Each of the twelve slots in our motor's stator needs insulation between copper and steel. That makes 14,400 liners a year.

The slot, from the shaft axis: teeth stand every 30 degrees and are 18 mm wide. Along a tooth's own axis the straight flank runs from 61.5 to 90 mm, where the slot's floor meets it squarely; the two floor halves meet midway between teeth. Inward of 61.5 mm the tooth widens to 25 mm over a length of 3 mm. Corners at the floor have a radius of 0.8 mm. The stack is 152.4 mm long.

At both ends, plastic insulators as wide as the tooth carry on where the steel stops, and the liner must overlap them.

The winding is 1.5 mm enamelled wire, laid by a needle through the slot's opening, which must stay free. The drive's DC link is about 650 V. Copper may reach 150 °C.

The copper needs a closed barrier that takes up little slot room, so this is a film 0.35 mm thick: PET, faced with aramid paper for the heat. It is cut flat and folded hot over a form, so that it keeps the slot's shape when pushed in from the end.

Five folds follow the slot: one at each tooth's neck, one at each floor corner and one in the middle of the floor. The inner fold radius is 0.6 mm, which brings the outer face close to the steel's 0.8 mm corner. A lip of 3.8 mm lies behind each tooth tip. It protects the first turns there and ends short of the opening, so the needle passes.

The liner is 157.4 mm long. It stands out 2.5 mm at each end and overlaps the end insulators, so no bare steel edge faces the wire.

CAD program (build123d, mm):

```python
"""Slot liner. Lines the slot, with a lip along the back of each tooth's tip."""

from math import atan2, cos, pi, sin, tan
from build123d import *

STACK_L = 152.4
TEETH = 12
TOOTH_W = 18
YOKE_X = 90
NECK_X = 61.5
TIP_W = 25
TIP_X = 58.5
LINER_T, LINER_OUT, LINER_R, LINER_LIP = 0.35, 2.5, 0.6, 3.8
TIP_SLOPE = atan2((TIP_W - TOOTH_W) / 2, NECK_X - TIP_X)


def level(z):
    return Plane.XY.offset(z)


def slot_corners(inset=0):
    """One side of the slot beside the tooth on +x: neck, root, and the slot's middle at the yoke."""
    half, yoke = TOOTH_W / 2 + inset, YOKE_X - inset
    return [(NECK_X + inset * tan(TIP_SLOPE / 2), half), (yoke, half), (yoke, yoke * tan(pi / TEETH))]


def across_slot(points):
    """The same points on the next tooth, in the order that goes on round the slot."""
    c, s = cos(2 * pi / TEETH), sin(2 * pi / TEETH)
    return [(x * c + y * s, x * s - y * c) for x, y in points[::-1]]


c, s = cos(TIP_SLOPE), sin(TIP_SLOPE)
back, face = ([(NECK_X - LINER_LIP * c + t * s, TOOTH_W / 2 + LINER_LIP * s + t * c), *slot_corners(t)] for t in (0, LINER_T))
with BuildPart() as liner:
    with BuildSketch(level(-LINER_OUT)) as fold:
        Polygon(*back, *across_slot(back)[1:], *(face + across_slot(face)[1:])[::-1], align=None)
        for line, radius in ((back, LINER_R + LINER_T), (face, LINER_R)):
            fillet([fold.vertices().sort_by_distance((*p, 0))[0] for p in (*line[1:], *across_slot(line)[1:-1])], radius)
    extrude(amount=STACK_L + 2 * LINER_OUT)

result = liner.part
```
